The spindle of a small control valve is sealed by two O-rings inside a screwed stuffing box. This ring shuts the O-rings in from below, and its lower face stops the spindle's upward travel.

Heights are measured up from that stop face.
- Stuffing box: 7.0 mm bore from 0 to 3.0 mm, ending at a shoulder. From there a cone narrows from 6.1 to 5.5 mm at 3.8 mm, where the straight seal bore begins. The ring comes in from below through a 7.5 mm bore.
- O-rings: 2.8 x 1.5 mm. They must stay in the straight bore.
- Spindle: 2.95 mm in diameter, guided by other parts, with a 5.5 mm collar that meets the stop face.
- Load: the valve can be shut by screwing the box down on the collar. Against 16 bar this takes 55 N at the seat and 19.5 N for a return spring, about 75 N.
- Medium: water or 50% glycol, -10 to 120 °C.
- Quantity: 100,000 a year.

Two jobs meet in this ring: it keeps the O-rings in place and takes 75 N from the spindle's collar. It is turned from brass C360 bar, and the stop face is faced after parting, so that no burr alters the spindle's stop.

The body is 7.04 mm across, 0.04 mm tight in the box. Over its last 0.8 mm it tapers to 6.7 mm, which leads it into the bore. It goes in until its upper face meets the box's shoulder. The collar pushes it the same way, so the shoulder carries the load and not the press fit: 75 / 6.2 mm² = 12 MPa.

A nose 5.3 mm across reaches 0.8 mm further, through the cone to the start of the straight seal bore. Without it the lower O-ring could slip back into the cone and lose its squeeze.

The hole is 3.2 mm. That leaves 0.12 mm round the spindle, so the ring does not rub on it, and still gives the collar a flat face to land on.

The part in build123d (millimetres):

```python
"""Gland ring."""

from build123d import *

GLAND_D = 7
GLAND_H = 3
GLAND_HOLE = 3.2
PACKING_D = 5.5
PACKING_LEAD = 0.8
FIRM_PRESS = 0.04
PLAY = 0.05
GLAND_L = GLAND_H + PACKING_LEAD


def land(d, z0, z1, first=0, last=0):
    """Corners of a diameter from z0 up to z1 with its chamfers, which are negative in a bore."""
    r = d / 2
    return [(r - first, z0)] * bool(first) + [(r, z0 + abs(first)), (r, z1 - abs(last))] + [(r - last, z1)] * bool(last)


GLAND_OUTSIDE = [*land(GLAND_D + FIRM_PRESS, 0, GLAND_H - 0.8), (GLAND_D / 2 - 0.15, GLAND_H), *land(PACKING_D - 4 * PLAY, GLAND_H, GLAND_L)]


def turned(corners, at=Plane.XY):
    """The solid of a closed profile about the z axis of a plane."""
    with BuildPart() as solid:
        with BuildSketch(Plane.XZ) as section:
            Polygon(*[corner[:2] for corner in corners], align=None)
            for r, z, radius in (corner for corner in corners if len(corner) == 3):
                fillet(section.vertices().sort_by_distance((r, z))[0], radius)
        revolve(axis=Axis.Z)
    return at * solid.part


def core(profile, at=Plane.XY):
    """The solid between an open profile and its axis."""
    ends = [(0, z) for r, z in (profile[-1], profile[0]) if r]
    return turned(profile + ends, at)


with BuildPart() as gland:
    add(core(GLAND_OUTSIDE))
    Hole(GLAND_HOLE / 2)

result = gland.part
```
